- Carries the driving wheel of a slip clutch on a camshaft, and seats the clutch's spring.
- The shaft is a hexagon, 3.96 mm across flats; the sleeve must turn with it.
- Two cams on the shaft leave 12 mm between their faces. The first has a ridge 0.6 mm high, which locks into the wheel.
- The wheel lies against the first cam. It is 5.5 mm long with a 7.5 mm bore, and must turn and slide freely when the clutch jumps.
- The spring is 9.4 mm outside, 8 mm inside and 10 mm long when free, with a rate of 1.2 N/mm. It should press the wheel with about 5.5 N.
- Beside it, 11.5 mm from the shaft's axis, turns a gear 12.7 mm across.
- Slips at about 50 mN m, seldom. 50 a year.

For 5.5 N the spring must be squeezed by 4.5 mm, to 5.5 mm. With the wheel's 5.5 mm that leaves 1 mm of the 12 mm, which becomes the flange. The flange is 9.8 mm across: it covers the spring's coils and clears the gear beside it by 11.5 − 6.35 − 4.9 = 0.25 mm.

The barrel is 7.45 mm, so the wheel turns and slides on it with 0.05 mm of play and the spring passes over it freely. The sleeve is 11.3 mm long in all and stops 0.1 mm short of the ridge; if it reached further, it would hold the cams apart.

Acetal suits a bearing that moves only when the clutch jumps. It is turned from rod, then broached to a 4.04 mm hexagon, which leaves 1.4 mm of wall at the corners. The barrel's free end is chamfered by 0.5 mm to lead the wheel on, and the bore is countersunk there for the shaft.

The model, in build123d:

```python
"""Clutch sleeve."""

from build123d import *

FLARE = 0.5
RUN = 0.1
HEX_BORE = 4.04
HEX_MOUTH = 5
SLEEVE_D = 7.5
HUB_L = 12
RIDGE_H = 0.6
CLUTCH_SLEEVE_D, CLUTCH_SLEEVE_L, CLUTCH_FLANGE_D, CLUTCH_FLANGE_T = SLEEVE_D - 0.05, HUB_L - RIDGE_H - RUN, 9.8, 1


def turned(profile):
    """Revolves corners (diameter, z) about Z."""
    with BuildSketch(Plane.XZ) as half:
        Polygon(*[(d / 2, z) for d, z in profile], align=None)
    revolve(half.sketch, axis=Axis.Z)


def stepped(plane, places, profile, mode=Mode.ADD):
    """Bosses or holes of corners (diameter, height over the plane)."""
    with BuildPart() as shape:
        turned([(0, profile[0][1]), *profile, (0, profile[-1][1])])
    with Locations(*[plane.location * Pos(*place) for place in places]):
        add(shape.part, mode=mode)


def countersinks(plane, places, d, way=-1):
    """Cones of 90 degrees, d wide on the plane, that point against its normal or along it."""
    stepped(plane, places, [(d, 0), (1, way * (d - 1) / 2)], Mode.SUBTRACT)


def hexagon(flats, z0, z1, mode=Mode.ADD):
    with BuildSketch(Plane.XY.offset(z0)) as outline:
        RegularPolygon(flats / 2, 6, major_radius=False)
    extrude(outline.sketch, amount=z1 - z0, mode=mode)


def mouths(d, z0=None, z1=None):
    """Lead-ins at the lower and the upper end of a bore on Z."""
    for z, way in ((z0, 1), (z1, -1)):
        if z is not None:
            countersinks(Plane.XY.offset(z), [(0, 0)], d, way)


CLUTCH_SLEEVE = ((CLUTCH_FLANGE_D, 0), (CLUTCH_FLANGE_D, CLUTCH_FLANGE_T), (CLUTCH_SLEEVE_D, CLUTCH_FLANGE_T), (CLUTCH_SLEEVE_D, CLUTCH_SLEEVE_L - FLARE), (CLUTCH_SLEEVE_D - 2 * FLARE, CLUTCH_SLEEVE_L))

with BuildPart() as bush:
    stepped(Plane.XY, [(0, 0)], CLUTCH_SLEEVE)
    hexagon(HEX_BORE, 0, CLUTCH_SLEEVE_L, Mode.SUBTRACT)
    mouths(HEX_MOUTH, z1=CLUTCH_SLEEVE_L)

result = bush.part
```
